The head of a coil winder carries the overhung spindle and shields mains and control electronics from dust and clippings; 2,000 a year. From the base's front edge (x), mid-plane (y) and deck (z), in mm, it takes two 20 x 32 x 7 bearings at x 93, z 152, under 50 mm caps at y ±69 (three M4, 40 circle); base screws at y ±59.5, M4 at x 10.5, M5 at x 146; a panel leaning back 8.4 degrees from x 26.5, z 7; knob (60, 88.5), toggle (60, 47.5) and pedal socket (97, 50) on the belt side, transformer (85, 69.5) opposite; fuse and two M12 glands behind, at z 20. A 110 x 116 board on the panel's back, an 88 x 70 power board and light forks round a 56 mm counting disc go inside. A brake resistor (x 85, y 22) and a 28.6 mm square rectifier (x 53, y 25) stand on the deck and reach in through the floor. The mains cord's earth and that of motor and base are screwed to the head inside, each to an M4 thread of its own. Each bearing sees under 300 N.

One hollow casting has to hold two bearings in line and close in the electronics. I choose A356, gravity die cast round a sand core: the room inside is about 140 mm wide, more than the 118 mm window and the 128 mm hatch in the floor, so a steel core could not be drawn out.

- The window lets the boards in from the front. Their 9 mm posts stand on the back wall and face it, so their screws can be reached.
- The hatch supports the core and later admits the counting disc, then the resistor and rectifier that stand on the base. The base covers it.
- Both 32 mm seats are bored straight through in line, without shoulders; the caps hold the bearings.
- The walls are 4 mm. The caps' seats cut about 2 mm into them, so a pad behind each keeps 4 mm of metal there.
- Each bearing sits in a 40 mm boss with a lobe for each cap screw, which gives the M4 threads their depth.

The part in build123d (millimetres):

```python
"""Head housing. Aluminium, gravity die cast round a sand core that prints through the hatch.

x and y count from the base's front edge and mid-plane, but z from the base's underside, 23 below its deck.
"""

from math import cos, hypot, radians, sin, tan
from build123d import *

SIDES = (-1, 1)
UP = (Align.CENTER, Align.CENTER, Align.MIN)
DOWN = (Align.CENTER, Align.CENTER, Align.MAX)
PITCH = {3: 0.5, 4: 0.7, 5: 0.8, 6: 1, 10: 1.5}  # ISO metric coarse
CLEAR = {3: 3.4, 4: 4.5, 5: 5.5, 6: 6.6}  # ISO 273 medium
SUNK_HEAD = {3: 6, 4: 8}  # DIN 965, whose head is drawn out to the countersink's rim
GRIP_HOLE = 12  # toggle, fuse holder and glands
SPINDLE = (93, 175)
BASE_H = 23
HEAD_W, SIDE_LEAN = 148, 1.2
FLANGE_X, FLANGE_T, FLANGE_DRAFT, FLANGE_EDGE, FLANGE_ROOT = (2, 152), 6.5, 2, 1, 1.5
WASHER_PAD = 10.5  # level pads in the rear flange's draft
FLANGE_Z = BASE_H + FLANGE_T
FRONT_X, FRONT_Z, FRONT_LEAN, FRONT_H = 26.5, 30, 8.4, 182.5
BROW = (FRONT_X + FRONT_H * sin(radians(FRONT_LEAN)), FRONT_Z + FRONT_H * cos(radians(FRONT_LEAN)))
ROOF_RISE, ROOF_L, ROOF_W, BEVEL = 4.5, 58, 128, 36
CREST = (BROW[0] + ROOF_L, BROW[1] + ROOF_L * tan(radians(ROOF_RISE)))
NAPE, NAPE_R, BULGE = (135, 213), 3, (139.5, 158.5)
BACK_X, BACK_LEAN, KNEE_Z = 133.5, 4, 142.5
FRONT_SCREW_X, REAR_SCREW_X, FLANGE_SCREW_Y = 10.5, 146, 59.5
WALL, CORE_R = 4, 2
WINDOW, WINDOW_V = (118, 142), 91  # opening behind the panel
HATCH, HATCH_X = (88, 128), 80  # opening in the floor
BOSS_D, BOSS_Y = 40, 55.5  # bearing bosses
PANEL_BOSS = (12, 14)  # behind the panel's screws
POST_X, POST_D = 115, 9  # posts on the back wall
PANEL_THREAD, POST_THREAD, EARTH_THREAD = (3, 8), (3, 7.5), (4, 10)  # size and depth
GLAND_Y, FUSE_Y, INLET_Z = (46, 6), -38, 43  # mains and motor glands, and fuse
EARTH_Y, EARTH_Z = (54, 38), 61  # earth posts in line with the window: the cord's own, and that of motor and base
BEARING_6804 = (20, 32, 7)
CAP_D = 50
CAP_T = 5.5
CAP_Y = 69
CAP_PCD = 40
CAP_TURN = 38
PANEL_SCREWS = [(side * u, v) for u, v in ((66, 11), (62, 171)) for side in SIDES]
KNOB_AT, TOGGLE_AT, PEDAL_AT, TRANSFORMER_AT = (60, 111.5), (60, 70.5), (97, 73), (85, 92.5)
POT_BUSH = 10
POT_LUG_R = 15.5
POT_LUG_HOLE = 3.5
PEDAL_HOLE = 18
PEDAL_SCREWS = 35
TRANSFORMER_HOLES = 56
TRANSFORMER_TURN = -6
POWER_AT = (-12, 86)
POWER_HOLES = (70, 62)
BRACKET_SCREW_Z, BRACKET_SCREWS = 128, 24


def polar(radius, angle):
    return radius * cos(radians(angle)), radius * sin(radians(angle))


def along(axis, y, turn=0, way=1):
    """On an axis given as (x, z), here the spindle's: z along way * y, x turned from +x toward +z."""
    c, s = polar(1, turn)
    return Location(Plane((axis[0], y, axis[1]), x_dir=(c, 0, s), z_dir=(0, way, 0)))


def half_width(z):
    return HEAD_W / 2 - (z - BASE_H) * tan(radians(SIDE_LEAN))


def back_x(z):
    return BACK_X - (z - FLANGE_Z) * tan(radians(BACK_LEAN))


def on_side(side, x, z):
    """On a side wall of the head: z out of it, y up."""
    c, s = polar(1, SIDE_LEAN)
    return Location(Plane((x, side * half_width(z), z), x_dir=(-side, 0, 0), z_dir=(0, side * c, s)))


def on_back(y, z):
    """On the head's lower back wall: z out of it, y up."""
    c, s = polar(1, BACK_LEAN)
    return Location(Plane((back_x(z), y, z), x_dir=(0, 1, 0), z_dir=(c, 0, s)))


def on_post(y, z):
    """On the posts inside the back wall: z toward the panel, y up."""
    return Location(Plane((POST_X, y, z), x_dir=(0, -1, 0), z_dir=(-1, 0, 0)))


def corners(width, height):
    return [(a * width / 2, b * height / 2) for a in SIDES for b in SIDES]


PANEL = Location(Plane((FRONT_X, 0, FRONT_Z), x_dir=(0, -1, 0), z_dir=(-1, 0, 0))) * Rot(-FRONT_LEAN, 0, 0)
KNOB, TOGGLE, PEDAL = (on_side(-1, *at) for at in (KNOB_AT, TOGGLE_AT, PEDAL_AT))
TRANSFORMER = on_side(1, *TRANSFORMER_AT) * Rot(0, 0, TRANSFORMER_TURN)
GLANDS, FUSE, EARTHS = [on_back(y, INLET_Z) for y in GLAND_Y], on_back(FUSE_Y, INLET_Z), [on_post(y, EARTH_Z) for y in EARTH_Y]
POWER_BOARD = on_post(*POWER_AT)
CAPS = [along(SPINDLE, side * CAP_Y, CAP_TURN, side) for side in SIDES]
CAP_SCREWS = [cap * Pos(*polar(CAP_PCD / 2, a)) for cap in CAPS for a in (0, 120, 240)]
FRONT_SCREWS = [Pos(FRONT_SCREW_X, side * FLANGE_SCREW_Y, BASE_H) for side in SIDES]
REAR_SCREWS = [Pos(REAR_SCREW_X, side * FLANGE_SCREW_Y, BASE_H) for side in SIDES]
POWER_POSTS = [POWER_BOARD * Pos(*at) for at in corners(*POWER_HOLES)]
BRACKET_POSTS = [on_post(side * BRACKET_SCREWS / 2, BRACKET_SCREW_Z) for side in SIDES]
SOCKET_SCREWS = [PEDAL * Pos(side * PEDAL_SCREWS / 2, 0) for side in SIDES]
TRANSFORMER_SCREWS = [TRANSFORMER * Pos(0, side * TRANSFORMER_HOLES / 2) for side in SIDES]


def section(*points):
    """A half section (radius, z) to revolve about z."""
    with BuildSketch(Plane.XZ) as half:
        Polygon(*points, align=None)
    return half.sketch


def tapped(d, depth):
    """A blind tapped hole down from z = 0: the thread, three pitches of tap drill, and the drill's point."""
    core, floor = (d - PITCH[d]) / 2, depth + 3 * PITCH[d]
    with BuildPart() as hole:
        revolve(section((0, 0), (d / 2, 0), (d / 2, -depth), (core, -depth), (core, -floor), (0, -floor - 0.6 * core)), Axis.Z)
    return hole.part


def head_form(inset=0):
    """The head's outer form with its flanges or, inset by the wall, the room inside it."""
    (front, rear), sole, draft = FLANGE_X, FLANGE_Z - WALL, tan(radians(FLANGE_DRAFT))
    toe = FRONT_X + (sole - FRONT_Z) * tan(radians(FRONT_LEAN))
    roof = Pos(BROW[0], 0, BROW[1]) * Rot(0, -ROOF_RISE, 0)
    with BuildPart() as form:
        with BuildSketch(Plane.XZ) as profile:
            with BuildLine():
                Polyline(NAPE, BULGE, (back_x(KNEE_Z), KNEE_Z), (back_x(sole), sole), (toe, sole), BROW, CREST)
                TangentArc(CREST, NAPE, tangent=polar(1, ROOF_RISE))
            make_face()
            if inset:
                offset(amount=-inset, kind=Kind.INTERSECTION)
                fillet([v for v in profile.vertices() if abs(v.X - CREST[0]) > 1], 3)
            else:
                fillet([v for v in profile.vertices() if v.X > CREST[0] + 1 and v.Y > FLANGE_Z], NAPE_R)
                Polygon((front, BASE_H), (rear, BASE_H), (rear - FLANGE_T * draft, FLANGE_Z - (rear - BACK_X) * draft),
                        (BACK_X, FLANGE_Z), (front + FLANGE_T * draft, FLANGE_Z), align=None)
                ends = profile.vertices().sort_by(Axis.X)
                fillet([ends[1], ends[-2]], FLANGE_EDGE)
                for x, radius in ((FRONT_X, FLANGE_ROOT), (BACK_X, CORE_R)):
                    fillet(profile.vertices().sort_by_distance((x, FLANGE_Z, 0))[0], radius)
        extrude(amount=HEAD_W, both=True)
        if not inset:
            with Locations(*[at * Pos(WASHER_PAD / 2, 0) for at in REAR_SCREWS]):
                Box(2 * WASHER_PAD, WASHER_PAD, FLANGE_T, align=(Align.MAX, Align.CENTER, Align.MIN))
        for side in SIDES:
            split(bisect_by=Plane(on_side(side, 0, BASE_H)).offset(-inset), keep=Keep.BOTTOM)
            split(bisect_by=Plane(roof * Pos(0, side * ROOF_W / 2) * Rot(-side * BEVEL, 0, 0)).offset(-inset), keep=Keep.BOTTOM)
            if inset:
                fillet(form.edges().sort_by_distance((roof * Pos(ROOF_L / 2, side * HEAD_W / 2, -2 * WALL)).position)[0], 2 * CORE_R)
        if inset:
            fillet([edge for edge in form.edges() if abs(edge.center().Y) > 1], CORE_R)
    return form.part


def head_room():
    """The hollow of the head, with its window and hatch, less the bosses and posts."""
    with BuildPart() as room:
        add(head_form(WALL))
        # Each bearing sits in a hub with a lobe for each screw, on a pad that keeps the wall whole under the cap
        with Locations(*[cap * Pos(0, 0, -WALL) for cap in CAPS]):
            Cone(CAP_D / 2 + CORE_R, CAP_D / 2 + CORE_R + 2 * WALL, WALL, align=UP, mode=Mode.SUBTRACT)
        with BuildSketch(*CAPS) as hub:
            Circle(BOSS_D / 2)
            with PolarLocations(CAP_PCD / 2, 3):
                Circle(POST_D / 2)
            fillet([v for v in hub.vertices() if hypot(v.X, v.Y) < BOSS_D / 2 + 0.1], CORE_R)
        extrude(amount=BOSS_Y - CAP_Y, mode=Mode.SUBTRACT)
        fillet(room.edges(Select.NEW), CORE_R)
        with Locations(*[PANEL * Pos(*at) for at in PANEL_SCREWS]):
            Cylinder(PANEL_BOSS[0] / 2, PANEL_BOSS[1], align=DOWN, mode=Mode.SUBTRACT)
        with Locations(*POWER_POSTS, *BRACKET_POSTS, *EARTHS):
            Cone(POST_D / 2 + 1, POST_D / 2, BACK_X - POST_X, align=DOWN, mode=Mode.SUBTRACT)
        fillet(room.edges(Select.NEW), CORE_R)
        with BuildSketch(PANEL * Pos(0, WINDOW_V, 1)):
            RectangleRounded(*WINDOW, 6)
        extrude(amount=-WALL - 2)
        with BuildSketch(Pos(HATCH_X, 0, BASE_H)):
            RectangleRounded(*HATCH, 6)
        extrude(amount=FLANGE_T + 1)
    return room.part


with BuildPart() as housing:
    add(head_form())
    add(head_room(), mode=Mode.SUBTRACT)
    # Seats for two 6804 bearings, 32 H7, bored in line and spot-faced for the caps
    with Locations(*CAPS):
        Cylinder(BEARING_6804[1] / 2, CAP_Y, align=DOWN, mode=Mode.SUBTRACT)
        Cylinder(CAP_D / 2 + 0.25, CAP_T, align=UP, mode=Mode.SUBTRACT)
    with Locations(*CAP_SCREWS):
        Hole(4 / 2, CAP_Y - BOSS_Y)
    with Locations(*[at * Pos(0, 0, FLANGE_T) for at in FRONT_SCREWS]):
        CounterSinkHole(CLEAR[4] / 2, SUNK_HEAD[4] / 2, FLANGE_T, 90)
    with Locations(*REAR_SCREWS):
        Hole(CLEAR[5] / 2, FLANGE_T)
    with Locations(*[PANEL * Pos(*at) for at in PANEL_SCREWS]):
        add(tapped(*PANEL_THREAD), mode=Mode.SUBTRACT)
    with Locations(*POWER_POSTS, *BRACKET_POSTS):
        add(tapped(*POST_THREAD), mode=Mode.SUBTRACT)
    with Locations(*EARTHS):
        add(tapped(*EARTH_THREAD), mode=Mode.SUBTRACT)
    # Wall holes; the glands' are tapped M12 x 1.5 and the socket screws' M3
    for places, d in (([KNOB], POT_BUSH + 0.2), ([KNOB * Pos(0, POT_LUG_R)], POT_LUG_HOLE), ([TOGGLE, FUSE], GRIP_HOLE + 0.2),
                      ([PEDAL], PEDAL_HOLE), (SOCKET_SCREWS, 3), (GLANDS, GRIP_HOLE)):
        with Locations(*places):
            Hole(d / 2, WALL + 1)
    with Locations(*TRANSFORMER_SCREWS):
        CounterSinkHole(CLEAR[3] / 2, SUNK_HEAD[3] / 2, WALL + 1, 90)

result = housing.part
```
